Where a robot's neck leaves its torso, a gap shows round the neck's drive. A two-part surround closes it; this is the front half. It also runs down the chest to the top of the ventilation housing.

Datum: the top of the torso shell where it meets the shell's mid-plane (z = 0, y = 0, front negative).
- Neck drive: 78 mm across, its axis at y = +6. A turning ring of 88 mm begins at z = 40.5.
- The two halves part at the neck's axis.
- The shell's front face is at y = -90, with a 9 mm round at its top edge and a slight draft.
- The ventilation housing's top edge is at z = -46; it stands 45 mm proud and slopes down to the front.
- The part must come off with the front shell, which ends at y = 0.
- Rain and knocks, no working load. Two a year.

The underside has to follow a drafted, rounded shell, and the outside tapers from a wide foot to the neck. For two pieces a year no mould pays, and milling would need several set-ups. Powder-printed PA12 takes the shape in one piece, needs no supports and is tough enough for knocks.

The collar rises to z = 40, 0.5 mm under the turning ring. Its bore is 79 mm, 0.5 mm clear of the drive all round. The thinnest wall, at the top edge, is about 1.9 mm.

From the front a strap runs down the chest, widening from 44 to about 57 mm, and ends above the ventilation housing, with a gap of 0.5 mm at the shell.

The underside is the shell's own form with room for glue: 0.15 mm on top and about 0.75 mm in front. The back edge stops 0.2 mm short of the neck's axis. Below the shell's top nothing reaches behind y = -1.2, so the part lifts away with the front shell.

CAD program (CadQuery, mm):

```python
"""Front collar. Round the neck's foot, in halves that come off with their shells; the front one has the strap that runs down to the ventilation housing.
The brief's datum, the top of the torso shell, lies at z = 544 here; y is the same."""

import math
import cadquery as cq

NECK_Y = 6
PAN_ACTUATOR_CASE = 78
TORSO_D = 180
SHELL_DRAFT = 2.6
SHELL_EDGE = 9
SHELL_SEAM = 0.2
TORSO_TOP = 544
CHEST_Z = 395
CHEST_BASE = (258, 206, 34)
COLLAR_BASE, COLLAR_TOP, COLLAR_Z, COLLAR_GLUE, COLLAR_ROOM = ((27, -64), (92, 44), (80, 76)), ((23, -43), (52, 20), (36, 53)), 584, 0.15, 0.6


def both(half):
    """An outline from its right half."""
    return [*half, *((-x, y) for x, y in reversed(half))]


def shell_room():
    """The room that the top of the front shell takes up under the collar, with its draft, its rounded edge and the glue."""
    back = -SHELL_SEAM - COLLAR_ROOM
    face = -TORSO_D / 2 - COLLAR_GLUE - COLLAR_ROOM
    top = TORSO_TOP + COLLAR_GLUE
    edge_z = top - (back - face) * math.tan(math.radians(SHELL_DRAFT))
    return (
        cq.Workplane("YZ")
        .polyline([(back, 0), (back, top), (face, edge_z), (face, 0)])
        .close()
        .extrude(TORSO_D, both=True)
        .edges(cq.selectors.NearestToPointSelector((0, face, edge_z)))
        .fillet(SHELL_EDGE + COLLAR_GLUE)
    )


foot, front, module_top = TORSO_TOP + COLLAR_GLUE, -TORSO_D / 2, CHEST_Z + CHEST_BASE[1] / 2 + 0.5
strap_side = [(COLLAR_TOP[0][1] + 6, COLLAR_Z), (COLLAR_TOP[0][1], COLLAR_Z), (-86, 563), (front - 30, module_top - 5.5), (front, module_top), (COLLAR_TOP[0][1] + 6, module_top)]

strap = (
    cq.Workplane("YZ")
    .polyline(strap_side)
    .close()
    .extrude(30, both=True)
    .edges(cq.selectors.NearestToPointSelector((0, -86, 563)))
    .fillet(8)
)
strap_front = (
    cq.Workplane("XZ")
    .polyline(both([(29, module_top - 10), (22, 560), (22, COLLAR_Z)]))
    .close()
    .extrude(TORSO_D)
)
strap = strap.intersect(strap_front)

collar = (
    cq.Workplane("XY", origin=(0, 0, foot))
    .polyline(both(COLLAR_BASE))
    .close()
    .workplane(offset=COLLAR_Z - foot)
    .polyline(both(COLLAR_TOP))
    .close()
    .loft(ruled=True)
)
skirt = cq.Workplane("XY", origin=(0, 0, foot - 6)).polyline(both(COLLAR_BASE)).close().extrude(6)
behind_seam = (
    cq.Workplane("XY")
    .box(2 * TORSO_D, 2 * TORSO_D, foot, centered=(True, False, False))
    .translate((0, -2 * COLLAR_ROOM, 0))
)
actuator_room = cq.Workplane("XY", origin=(0, NECK_Y, 0)).circle((PAN_ACTUATOR_CASE + 1) / 2).extrude(COLLAR_Z)
rear_half = (
    cq.Workplane("XY")
    .box(2 * TORSO_D, 2 * TORSO_D, COLLAR_Z, centered=(True, False, False))
    .translate((0, NECK_Y - SHELL_SEAM, 0))
)

result = (
    collar.union(skirt)
    .union(strap)
    .cut(behind_seam)
    .cut(shell_room())
    .cut(actuator_room)
    .cut(rear_half)
)
```
